In a plunger pump, an oil seal and a water seal stand 21 mm apart in one horizontal bore. A loose part between them must keep the oil seal in its seat and let leaked water drain, however it happens to be turned.

From the oil seal's outer face (0) to the water seal's housing (21 mm):
- Bore: 28 mm up to 0.5 mm, then 28.8 mm
- Drain window in the floor of the bore: from 4 to 18 mm, about 16 mm wide
- A slinger disc of 22 mm diameter runs to and fro between 1 and 20 mm
- The oil seal's metal case reaches from about 20 to 28 mm diameter

No pressure; water up to 60 °C and traces of oil. It is pushed in and pulled out by hand from the front. 18,000 a year.

A moulded acetal sleeve, 21 mm long, fills the gap and does not rust. Its bore is 23 mm, which clears the slinger by 0.5 mm, and widens slightly toward the oil seal, so water runs that way.

Six notches, 5 mm wide and 3 mm deep, open the end at the oil seal. One of them is always within 30° of the lowest point. Two 5 mm cross holes add a second way out.

Only the last 5 mm, at the water seal, is a rim of 28.6 mm that centres the sleeve. The rest is 26.4 mm across and leaves a 1.2 mm channel to the bore. Water leaving any notch follows it to the window.

The wall grows from 1.3 mm at the oil seal to 1.7 mm beside the rim. The rim is 2.8 mm thick, so it cools last and sets the moulding time, which is still short. The cross holes need side pins in the mould.

The part in FreeCAD (millimetres):

```python
"""Seal retainer. One of six notches is always low, and only the rim fills the bore, so a leak reaches the weep window however the sleeve is turned."""

import FreeCAD as App
import Part
from FreeCAD import Vector

GLAND_D = 28
GLAND_FLOOR = 103
REGISTER_FLOOR = 130
RELIEF_D = 28.8
WEEP_X = 120
PLUNGER_D = 18
ROD_SEAL = (PLUNGER_D, GLAND_D, 6)
SLEEVE_BORE, SLEEVE_D, SLEEVE_RIM, SLEEVE_HOLE, SLEEVE_NOTCH = 23, 26.4, 5, 5, (5, 3)


def turned(*corners):
    """A round solid about z from the (radius, z) corners of its section."""
    points = [Vector(r, 0, z) for r, z in corners]
    section = Part.Face(Part.makePolygon(points + points[:1]))
    return section.revolve(Vector(0, 0, 0), Vector(0, 0, 1), 360)


SLEEVE_L = REGISTER_FLOOR - GLAND_FLOOR - ROD_SEAL[2]
SLEEVE_HOLE_Z = WEEP_X - REGISTER_FLOOR + SLEEVE_L


def sleeve_notches():
    wide, deep = SLEEVE_NOTCH
    corners = [(wide / 2 + 0.2, 0), (wide / 2, deep), (-wide / 2, deep), (-wide / 2 - 0.2, 0)]
    points = [Vector(x, -GLAND_D, z) for x, z in corners]
    notch = Part.Face(Part.makePolygon(points + points[:1])).extrude(Vector(0, 2 * GLAND_D, 0))
    notches = notch
    for angle in (120, 240):
        notches = notches.fuse(notch.rotated(Vector(0, 0, 0), Vector(0, 0, 1), angle))
    return notches.removeSplitter()


rim = SLEEVE_L - SLEEVE_RIM
sleeve = turned(
    (SLEEVE_BORE / 2 + 0.2, 0),
    (SLEEVE_D / 2 - 0.2, 0),
    (SLEEVE_D / 2, rim),
    (RELIEF_D / 2 - 0.2, rim),
    (RELIEF_D / 2 - 0.1, SLEEVE_L),
    (SLEEVE_BORE / 2, SLEEVE_L),
)
sleeve = sleeve.cut(sleeve_notches())
sleeve = sleeve.cut(
    Part.makeCylinder(SLEEVE_HOLE / 2, 2 * GLAND_D, Vector(-GLAND_D, 0, SLEEVE_HOLE_Z), Vector(1, 0, 0))
)

result = sleeve
Part.show(result)
```
